This is the front half of the case for a stripped 6 W action camera on a small quadcopter. Measure from the middle of its tilt hinge, x to the aircraft's left and z up. The rear half meets it 7.5 mm ahead of the hinge, on an outline 68 mm wide from z = 6 to 53.

The camera board's front face is 6.6 mm ahead, with 1.8 mm holes at (±29.3, 10.7), (29.3, 48.3) and (0.8, 48.3). The lens barrel, 14.4 mm in diameter, is at (15, 40); its glass ends 15.6 mm ahead. A display 27.8 x 30.5 x 2.4 mm is centred at (-18.1, 33.8), its face 14.4 mm ahead. A heat spreader covers x = 3 to 26 and z = 14 to 25, and ends 9.6 mm ahead. The microphone needs a hole at (15, 26.9), and the status lamp a slot at (16, 24.6). A bayonet filter needs a 23.6 mm rim round the lens, with lugs at 42 and 138 degrees from +x. The cased camera may weigh 35 g. Make 200 a year.

Mass and heat pull the same way here: thin walls and open slots. I print the shell in PA12 powder with 1.1 mm walls, which needs no tool for its bosses, lugs and grilles.

The main face lies 11.5 mm ahead of the hinge. The display's half steps forward by another 4 mm, so the depth is spent where the display needs it. Its window is 25.8 x 26.5 mm, smaller than the panel, which rests behind the edge. Four bosses, 4 mm in diameter, reach back to the board's face and seat it. Their 1.3 mm holes take 1.6 mm tapping screws from behind.

Three slots, 2.2 mm wide, lie over and just below the heat spreader, and the housing has a side vent. The status lamp's slot, from z = 24.2 to 25, also lies wholly in front of the spreader, which would hide the lamp. So I ask the spreader's designer for a notch 1 mm deep in its top edge, from x = 13.5 to 18.5, cut before it is glued to the board. The notch clears the slot by 0.2 mm below and 0.3 mm at each end, and costs the spreader 2% of its area. Round the 15 mm lens opening stands the filter's rim, 3.6 mm high, with its two lugs and 14 thin ribs inside. The rim ends 0.5 mm behind the glass, so only a fitted filter protects the lens. Lugs solid down to the main face would leave that filter's claws no ledge to turn behind, and nothing would hold it on. So each lug is a hook 1.4 mm thick with 2.2 mm free behind it, and stands out 1.6 mm beyond the rail round the rim, which is 25.2 mm in diameter. The filter's detent is a hole 0.6 mm deep in one hook, and leaves 0.8 mm under it; a hole 1.2 mm deep would leave only 0.2 mm.

The model, in CadQuery:

```python
"""Front shell."""

import math

import cadquery as cq

SHELL_W, SHELL_H, SHELL_Z, SHELL_R, WALL = 68, 47, 6, 3.5, 1.1
FACE_Y = -11.5
SEAM_Y = -7.5
BEZEL_Y = -15.5
BEZEL, SCREEN = (-33.6, -2.5, 6.6, 50.8), (-31, -5.2, 21.5, 48)  # x from, x to, z from, z to
LENS_AT, LENS_D, GUARD_D, GUARD_H, GUARD_RIBS = (15, 40), 14.4, 23.6, 3.6, 14
HOOK_T = 1.4  # leaves 2.2 behind each lug for a filter's claw
VENTS, VENT_W = [(2.6, 25, 21), (4.2, 25, 16.4), (2, 25, 11.6)], 2.2  # x from, x to, z
SHELL_SCREWS = [(29.3, 10.7), (29.3, 48.3), (-29.3, 10.7), (0.8, 48.3)]
CAMERA_BOARD_Y = -6.6
BOSS_D = 4


def front(y, at=(0, 0)):
    """The plane across the aircraft at y, seen from the nose; it extrudes forward."""
    return cq.Workplane("XZ", origin=(at[0], y, at[1]))


def panel(y, depth, box, radius, inset=0):
    """A rounded rectangle from (x from, x to, z from, z to), extruded forward from y."""
    x0, x1, z0, z1 = box
    return (
        front(y, ((x0 + x1) / 2, (z0 + z1) / 2))
        .rect(x1 - x0 - 2 * inset, z1 - z0 - 2 * inset)
        .extrude(depth)
        .edges("|Y")
        .fillet(max(radius - inset, 0.3))
    )


def polar(radius, angle):
    """The point at a radius and an angle in degrees."""
    return radius * math.cos(math.radians(angle)), radius * math.sin(math.radians(angle))


SHELL = (-SHELL_W / 2, SHELL_W / 2, SHELL_Z, SHELL_Z + SHELL_H)

inside = FACE_Y + WALL
shell = panel(SEAM_Y, SEAM_Y - FACE_Y, SHELL, SHELL_R).faces("<Y").edges().fillet(1.2)
bezel = panel(FACE_Y + 1.3, FACE_Y + 1.3 - BEZEL_Y, BEZEL, 2).faces("<Y").edges().chamfer(0.6)
shell = shell.union(bezel)

# lens guard
shell = shell.union(front(FACE_Y, LENS_AT).circle(GUARD_D / 2).extrude(GUARD_H))

# the two lugs of a filter's bayonet, hooks that its claws turn behind
lugs = (
    front(FACE_Y - GUARD_H + HOOK_T, LENS_AT)
    .polarArray(GUARD_D / 2 + 0.6, 42, 96, 2)
    .rect(3.6, 4.6)
    .extrude(HOOK_T)
    .edges("|Y")
    .fillet(0.7)
)
shell = shell.union(lugs)

# the bayonet's rail, over the top and down the outer side
rail_in, rail_out = GUARD_D / 2 - 0.8, GUARD_D / 2 + 0.8
rail = (
    front(FACE_Y, LENS_AT)
    .moveTo(*polar(rail_out, -60))
    .threePointArc(polar(rail_out, 37.5), polar(rail_out, 135))
    .tangentArcPoint(polar(rail_in, 135), relative=False)
    .threePointArc(polar(rail_in, 37.5), polar(rail_in, -60))
    .tangentArcPoint(polar(rail_out, -60), relative=False)
    .close()
    .extrude(GUARD_H - HOOK_T)
)
shell = shell.union(rail)

ribs = (
    front(FACE_Y - 0.3, LENS_AT)
    .polarArray(LENS_D / 2 + 1.5, 0, 360, GUARD_RIBS)
    .rect(6, 0.8)
    .extrude(GUARD_H)
)
shell = shell.cut(front(FACE_Y - 0.3, LENS_AT).circle(GUARD_D / 2 - WALL).extrude(GUARD_H).cut(ribs))

shell = shell.cut(panel(SEAM_Y, SEAM_Y - inside, SHELL, SHELL_R, WALL))
shell = shell.cut(panel(inside, inside - BEZEL_Y - WALL, BEZEL, 2, WALL))

for x, z in SHELL_SCREWS:
    boss_h = CAMERA_BOARD_Y - (BEZEL_Y if x < BEZEL[1] else FACE_Y) - WALL
    shell = shell.union(front(CAMERA_BOARD_Y, (x, z)).circle(BOSS_D / 2).extrude(boss_h))
    shell = shell.cut(front(CAMERA_BOARD_Y, (x, z)).circle(0.65).extrude(4.2))

shell = shell.cut(panel(inside, inside - BEZEL_Y, SCREEN, 0.4))
openings = front(inside).moveTo(*LENS_AT).circle(LENS_D / 2 + 0.3)
for x0, x1, z in VENTS:
    openings = openings.moveTo((x0 + x1) / 2, z).slot2D(x1 - x0, VENT_W)
openings = openings.moveTo(LENS_AT[0], 26.9).circle(0.5)  # microphone
openings = openings.moveTo(LENS_AT[0] + 1, 24.6).slot2D(4.4, 0.8)  # status lamp
shell = shell.cut(openings.extrude(inside - BEZEL_Y))

# side vent of the screen housing
shell = shell.cut(cq.Workplane("XY").box(3, 1.4, 15).translate((BEZEL[1], FACE_Y - 1.4, 33)))

# the filter's detent
detent = (
    front(FACE_Y - GUARD_H, LENS_AT)
    .moveTo(*polar(GUARD_D / 2 + 1.1, 138))
    .circle(0.45)
    .extrude(-0.6)
)
shell = shell.cut(detent)

result = shell
```
